Please design the arm that carries a crank handle's load into its shaft. Take the shaft's axis as datum, seen from the front with the arm hanging down.

- Shaft: 8 mm, with a 2 mm cross hole, left to right, 10.5 mm behind its front end. A 6 mm thick hub fills the space in front of the arm, and two 6 mm thick plywood bosses, 20 mm across, follow behind it. Hub, arm and bosses are glued to the shaft and to each other.
- Handle: 10 mm tube. Level with the cross hole, its axis passes 64 mm below the shaft and 1.7 mm to the left. Toward the front it leans 7.5° to the right. In front of the arm it also passes through a 6 mm boss, a 5 mm wheel and a 3 mm ring, stacked without gaps and glued to it and to each other.
- Two 2 mm screws enter from the front, 5.5 mm to either side and 11 mm below the shaft, and reach 5 mm in.
- A board lies 79 mm below the shaft, and the arm must turn clear of it.

The handle's end is 384 mm in front of the arm and 81 mm off the shaft's axis; 10 N may act there in any direction. Indoor use, one a year.

The long handle makes bending the main load: 10 N × 388 mm = 3.9 N m at the arm's middle. I use 9 mm plywood, cut as a slot shape 24 mm wide. At the screw pilots 21.2 mm of width is left, so the stress is 3,880 / (21.2 × 9² / 6) = 14 MPa. A sideways load twists the arm instead, which is still to be tested.

The arm's 9 mm alone would press on the shaft with 6 × 3,880 / (8 × 9²) = 36 MPa, too much for plywood. Hub, arm and the two bosses together make a seat of 27 mm, which brings this down to 4 MPa. The handle sits in 23 mm of arm, boss, wheel and ring, with 6 × 3,880 / (10 × 23²) = 4.4 MPa. So the arm must not be used without these pieces.

The rounded end reaches 76 mm from the shaft and clears the board by 3 mm. It leaves about 7 mm of wood round the handle.

The laser cuts square to the sheet, so the 10.1 mm handle hole is drilled afterwards with the arm on a 7.5° wedge. A 1.9 mm hole through the edge, at half thickness, lines up with the shaft's cross hole. A 2 mm pin pressed through it carries the torque with about 8 mm of wood on each side. The 8.1 mm bore leaves room for glue.

CAD program (FreeCAD, mm):

```python
"""Crank web."""

import math

import FreeCAD as App
import Part
from FreeCAD import Vector

PLY = 5
THICK_PLY = 9
GLUE_GAP = 0.1  # of a round seat that is glued
SHAFT_D = 8
HUB_T = 6
WHEEL_SCREWS = [(-5.5, -11), (5.5, -11)]  # from the shaft's centre
CRANK_R = 64
HANDLE_D = 10
HANDLE_SPLAY = 7.5
WEB_W = 24  # the web behind hub and wheel carries the handle's load to the shaft
PIN_HOLE_D = 1.9
SPLAY = math.tan(math.radians(HANDLE_SPLAY))
WEB_EYE = (-(PLY / 2 + HUB_T + THICK_PLY / 2) * SPLAY, -CRANK_R)
WHEEL_SCREW = (2, 16, 1.4)


def bore(part, at, along, d, depth):
    """A drilled hole in the part."""
    return part.cut(Part.makeCylinder(d / 2, depth, Vector(*at), Vector(*along)))


def handle_seat(part, t, x=0, y=0):
    """The handle's hole through the part."""
    axis = App.Rotation(Vector(0, 1, 0), HANDLE_SPLAY).multVec(Vector(0, 0, 1))
    base = Vector(x, y, t / 2) - axis * (1.5 * t)
    return part.cut(Part.makeCylinder((HANDLE_D + GLUE_GAP) / 2, 3 * t, base, axis))


shaft = Vector(0, 0, 0)
eye = Vector(WEB_EYE[0], WEB_EYE[1], 0)
tip = (eye - shaft).normalize() * (WEB_W / 2)
side = Vector(-tip.y, tip.x, 0)
outline = Part.Wire([
    Part.Arc(shaft + side, shaft - tip, shaft - side).toShape(),
    Part.LineSegment(shaft - side, eye - side).toShape(),
    Part.Arc(eye - side, eye + tip, eye + side).toShape(),
    Part.LineSegment(eye + side, shaft + side).toShape(),
])
web = Part.Face(outline).extrude(Vector(0, 0, THICK_PLY))
web = bore(web, (0, 0, -1), (0, 0, 1), SHAFT_D + GLUE_GAP, THICK_PLY + 2)
for x, y in WHEEL_SCREWS:
    web = bore(web, (x, y, -1), (0, 0, 1), WHEEL_SCREW[2], THICK_PLY + 2)
web = handle_seat(web, THICK_PLY, *WEB_EYE)
web = bore(web, (-WEB_W / 2 - 1, 0, THICK_PLY / 2), (1, 0, 0), PIN_HOLE_D, WEB_W + 2)

result = web
Part.show(result)
```
